- Holds the lower end of the camera panel on the nose of a floor-cleaning robot; the panel's upper part snaps on.
- Datum: y forward from the rear axle, z up from the floor, x from the middle.
- Below: a flat bracket, top at z 745. M4 screws come up through it at x ±18, y 866, the only side a driver reaches.
- In front: two plastic bosses on the panel's back, faces at y 924, at x ±30, z 758, for 4.2 mm tapping screws from behind.
- Cables rise through a 20 mm hole at x 0, y 841 and must stay free. The hole's rubber grommet has a lip 24 mm across and 2 mm high on top of the bracket.
- Room: a tunnel 92 mm wide.
- Load: panel and cameras, about 0.4 kg, in bumps of 5 g.
- Damp. One per machine, 200 a year.

Two faces at right angles need joining, so this is an angle with one bend: 2.5 mm S235, laser cut, folded and zinc plated. It is 74 mm wide, which leaves almost 5 mm beside the outer holes and 9 to each wall of the tunnel.

The lower leg runs from y 854 to the panel's bosses at y 924. Its rear edge stays 3 mm clear of the cable hole and 1 mm clear of the grommet's lip. The upright leg is only 21 mm high, enough for the two 4.5 mm holes at z 758 to sit clear of the bend.

The M4 screws come from below, where nobody can hold a nut above. So the lower leg has 5.4 mm holes for clinch nuts. The foot is screwed to the panel on the bench, and panel and foot then go on together.

The load is 20 N on a 58 mm arm: 1,160 N mm on the 66 mm³ that the nuts' holes leave of the full width, or 18 MPa.

The part in CadQuery (millimetres):

```python
"""Sensor foot."""

import cadquery as cq

SIDES = (-1, 1)
CLEAR = {3: 3.4, 4: 4.5, 5: 5.5, 6: 6.6, 8: 9, 10: 11, 12: 13.5}  # ISO 273, medium
TUNNEL_Z = (742, 964)
FOOT_T = 2.5

FACE_BOSSES = [(s * 30, 912 + 12, 835 - 77) for s in SIDES]
FACE_TOP_FIX = [(s * 18, 866, TUNNEL_Z[0] + 3) for s in SIDES]

z, (_, y, top) = FACE_TOP_FIX[0][2], FACE_BOSSES[0]

foot = (
    cq.Workplane("YZ")
    .polyline(
        [
            (854, z),
            (y, z),
            (y, top + 8),
            (y - FOOT_T, top + 8),
            (y - FOOT_T, z + FOOT_T),
            (854, z + FOOT_T),
        ]
    )
    .close()
    .extrude(37, both=True)
)
foot = foot.edges(cq.selectors.NearestToPointSelector((0, y - FOOT_T, z + FOOT_T))).fillet(FOOT_T)
foot = foot.edges(cq.selectors.NearestToPointSelector((0, y, z))).fillet(2 * FOOT_T)

# for M4 clinch nuts
foot = foot.cut(
    cq.Workplane("XY", origin=(0, 0, z))
    .pushPoints([(px, py) for px, py, _ in FACE_TOP_FIX])
    .circle(5.4 / 2)
    .extrude(FOOT_T)
)
foot = foot.cut(
    cq.Workplane("XZ", origin=(0, y, 0))
    .pushPoints([(px, pz) for px, _, pz in FACE_BOSSES])
    .circle(CLEAR[4] / 2)
    .extrude(FOOT_T)
)

result = foot
```
